Under the steel foot of a 2 kg desk lamp goes a layer that keeps metal off the desktop and lets the lamp be slid without scratching. The foot's underside is a flat circle 178 mm across, with a bevel rising outside it. One sunk screw head, 13.4 mm across, is recessed 0.1 mm into that surface, 54 mm from the centre, and should be hidden. Indoor use, dry; 20,000 a year.

Felt slides softly on wood and lacquer, and self-adhesive sheet needs no separate gluing. I make it 0.5 mm thick, so the lamp stands firmly and the edge hardly shows.

At 177 mm across it stops 0.5 mm short of the flat all round, which allows for placing by hand without felt hanging over the bevel. It has no hole: the screw head is recessed, so a plain disc covers it and can go on at any angle. A steel-rule die cuts that outline in one stroke.

The model, in FreeCAD:

```python
"""Pad."""

import FreeCAD as App
import Part
from FreeCAD import Vector

PAD_D, PAD_T = 177, 0.5             # felt under the base

result = Part.makeCylinder(PAD_D / 2, PAD_T)
Part.show(result)
```
